A drone's propeller blade is too thick for our shop, which cannot mould plastic walls over 4.5 mm. It will therefore get an inner piece, over which the glass-filled nylon outside is moulded. Please design that inner piece for the counter-clockwise rotors.

Outside of the blade, by distance from the pivot:

| mm | chord | thickness |
|---|---|---|
| 40 | 40 | 11.5 |
| 120 | 88 | 10 |
| 175 | 93 | 9.2 |
| 350 | 72 | 6.4 |
| 450 | 57 | 4.7 |
| 535 | 42 | 3.2 |

Round the pivot the blade is an eye of 19.5 mm radius, 13 mm thick. Two bushes of 12 mm outside diameter are pressed in, 6 mm deep from each face, and bear on your piece. At 2,200 rpm the blade pulls on them with about 4 kN. Four per aircraft, 80,000 a year.

Both shots have to stay within 4.5 mm, so the core takes 38% of the blade's thickness. That makes it 4.4 mm at the thickest place and leaves 3.6 mm for the skin on each face. It follows the blade's twist and camber, and ends 470 mm from the pivot, where the blade itself is down to about 4.5 mm.

I mould it in the same glass-filled nylon as the outside, so that the second shot can fuse to it. Its front edge stays 3.2 mm behind the leading edge. Its rear edge draws in from 88% of the chord to about half, as the blade's tail thins.

In the eye it is a 4.5 mm plate, 3.2 mm inside the outline. An 18 mm boss runs through the full 13 mm, so the bushes press into one material: 4 kN over 12 x 12 mm is 28 MPa. The bore is 12 mm in the middle and opens slightly to both faces for draft.

The boss alone cannot hold the core in the second mould: about a tenth of a newton at the tip bends it by 1.4 mm, which is all the skin there is at that end; the melt would press it against the mould and leave the blade bare on one face. Each face therefore has two rows of pips, 48 mm apart along the blade from 62 to 446 mm, each as high as the skin at its place, 1.3 to 3 mm, so that the closed mould grips the core in the middle. Their ends show in the blade's faces.

The pips stand along the draw of the core's mould, as pips square to the twisted faces would be undercut. They are 3 mm wide and keep to places where the core is no thicker than about 3.4 mm. Pips of 4 mm would make lumps of about 5 mm there, which is over your 4.5 mm.

CAD program (build123d, mm):

```python
"""Blade core CCW."""

from math import cos, radians, sin, sqrt, tan
from build123d import *

DRAFT = 1  # degrees, on moulded and die-cast walls
BLADE_EYE = 19.5
BLADE_BORE = 12
BLADE_ROOT = 13
BLADE_HEEL = 18.8
BLADE_ROWS = [  # from the pivot, chord, thickness, pitch, leading edge, rise; the thick inner half keeps flutter above 2700 rpm
    (14, 30, 11.5, 1, 15, 0), (40, 40, 11.5, 6, 17, 0), (75, 66, 11, 16, 23, 2), (120, 88, 10, 19, 29, 5), (175, 93, 9.2, 17, 32, 9),
    (255, 85, 8, 14, 30, 17), (350, 72, 6.4, 11, 26, 28), (450, 57, 4.7, 9, 20, 41), (535, 42, 3.2, 7.5, 12, 53), (590, 22, 1.8, 7, -2, 62)]
CORE_END, CORE_SHARE, CORE_SKIN, CORE_BOSS = 470, 0.38, 3.2, 18  # the first shot of a blade: its reach, its share of the thickness
PIP_D, PIP_NOSE = 3, 0.12  # pips centre the core in the second mould; the front row's place along the chord
ADD = Mode.ADD
CUT = Mode.SUBTRACT
KEEP = Mode.INTERSECT


def lean(length, angle=DRAFT):
    return abs(length) * tan(radians(angle))


def polar(r, angle):
    return r * cos(radians(angle)), r * sin(radians(angle))


def outline(points):
    """A polygon; a third number rounds that corner."""
    with BuildSketch(mode=Mode.PRIVATE) as s:
        Polygon(*[p[:2] for p in points], align=None)
        for p in points:
            if len(p) > 2:
                fillet(s.vertices().sort_by_distance((p[0], p[1], 0))[0], p[2])
    return s.sketch


def corners(x0, x1, y0, y1, r=0):
    return [(x, y, r) if r else (x, y) for x, y in ((x0, y0), (x1, y0), (x1, y1), (x0, y1))]


def rect(x0, x1, y0, y1, r=0):
    return outline(corners(x0, x1, y0, y1, r))


def prism(sketch, z0, z1, slope=0, on=Plane.XY, mode=ADD):
    """Extrudes a sketch from z0 to z1, its walls leaning in by slope."""
    solid = Solid.extrude(Pos(Z=z0) * sketch.face(), (0, 0, z1 - z0))
    if slope:
        walls = [f for f in solid.faces() if abs(f.normal_at().Z) < 0.5]
        solid = solid.draft(walls, Plane((0, 0, z0), z_dir=(0, 0, z1 - z0)), slope)
    add(on * solid, mode=mode)


def turned(profile, at=(0, 0), on=Plane.XY, mode=ADD):
    """Revolves a profile of (radius, z) about the upright through at."""
    add(on * (Pos(*at) * Solid.revolve(Plane.XZ * outline(profile).face(), 360, Axis.Z)), mode=mode)


def post(d, z0, z1, at=(0, 0), slope=0, on=Plane.XY, mode=ADD):
    turned([(0, z0), (d / 2, z0), (d / 2 - lean(z1 - z0, slope), z1), (0, z1)], at, on, mode)


def blade_point(row, hand, u, face):
    """A point of a cambered section, u of the chord from the leading edge; face is 1 above, -1 below, 0 on the camber line."""
    x, chord, thick, pitch, lead, rise = row
    half = 5 * thick * (0.2969 * sqrt(u) - 0.126 * u - 0.3516 * u ** 2 + 0.2843 * u ** 3 - 0.1036 * u ** 4) + 0.4 * u  # NACA four-digit, blunt tail
    y, z = lead - u * chord, 0.14 * chord * u * (1 - u) * min(pitch / 7, 1) + face * half
    c, s = polar(1, pitch)
    return Vector(x, hand * (y * c - z * s), rise + y * s + z * c)


def blade_rows(step=24):
    """Sections at even steps on a smooth curve through the rows."""
    rows, last = BLADE_ROWS, len(BLADE_ROWS) - 1
    near = [(rows[max(k - 1, 0)], rows[min(k + 1, last)]) for k in range(last + 1)]
    slopes = [[(v - u) / (b[0] - a[0]) for u, v in zip(a, b)] for a, b in near]
    for x in range(rows[0][0], rows[last][0] + 1, step):
        k = max(i for i in range(last) if rows[i][0] <= x)
        h = rows[k + 1][0] - rows[k][0]
        t = (x - rows[k][0]) / h
        yield [(1 - t) ** 2 * ((1 + 2 * t) * a + t * h * p) + t * t * ((3 - 2 * t) * b + (t - 1) * h * q) for a, b, p, q in zip(rows[k], rows[k + 1], slopes[k], slopes[k + 1])]


def blade_eye():
    with BuildSketch(mode=Mode.PRIVATE) as eye:
        Circle(BLADE_EYE)
        flank = [(0, BLADE_EYE), (5.05, BLADE_EYE), (9.55, 24, 1.5), (20, 18, 5)]  # its shoulder meets the hub when the blade is folded
        add(outline([(x, -y, *r) for x, y, *r in flank] + flank[::-1]))
        add(rect(-30, -BLADE_HEEL, -10, 10), mode=CUT)
    return eye.sketch


BLADE_PIN = [(0, -7), (BLADE_BORE / 2 + 0.1, -7), (BLADE_BORE / 2, 0), (BLADE_BORE / 2 + 0.1, 7), (0, 7)]


def core_rows():
    """The sections of a blade's core, each with its places along the chord; it ends where the blade is thin enough for one shot."""
    for row in blade_rows():
        x, chord = row[:2]
        nose, tail, edge = CORE_SKIN / chord, 0.88 - 0.35 * (x / CORE_END) ** 3, 1.5 / chord
        if x < CORE_END + 1:
            yield row, [nose, nose + edge, *(nose + (tail - nose) * t for t in (0.2, 0.45, 0.7)), tail - edge, tail]


hand = 1

sections = [Wire.make_polygon([blade_point(row, hand, u, face * CORE_SHARE) for k in (1, -1) for u, face in zip(places[::k], (0, k, k, k, k, k))]) for row, places in core_rows()]
with BuildSketch(mode=Mode.PRIVATE) as eye:
    add(blade_eye())
    offset(amount=-CORE_SKIN)
outside = [Wire.make_polygon([blade_point(row, hand, u / 20, k) for k in (1, -1) for u in range(1, 20)[::k]]) for row, _ in core_rows()]
with BuildPart(mode=Mode.PRIVATE) as pips:  # upright pins through the core, cut off at the blade's faces
    for row, places in list(core_rows())[2::2]:
        for u in (PIP_NOSE, places[4]):
            x, y, z = blade_point(row, hand, u, 0)
            r = PIP_D / 2
            turned([(0, z - 9), (r - lean(9), z - 9), (r, z), (r - lean(9), z + 9), (0, z + 9)], (x, y))
    add(Solid.make_loft(outside, ruled=True), mode=KEEP)
with BuildPart(mode=Mode.PRIVATE) as p:
    prism(eye.sketch, 0, 2.25, 0.5)
    post(CORE_BOSS, 0, BLADE_ROOT / 2, slope=DRAFT)
    mirror(about=Plane.XY)
    add(Solid.make_loft(sections, ruled=True))
    add(pips.part)
    turned(BLADE_PIN, mode=CUT)

result = p.part
```
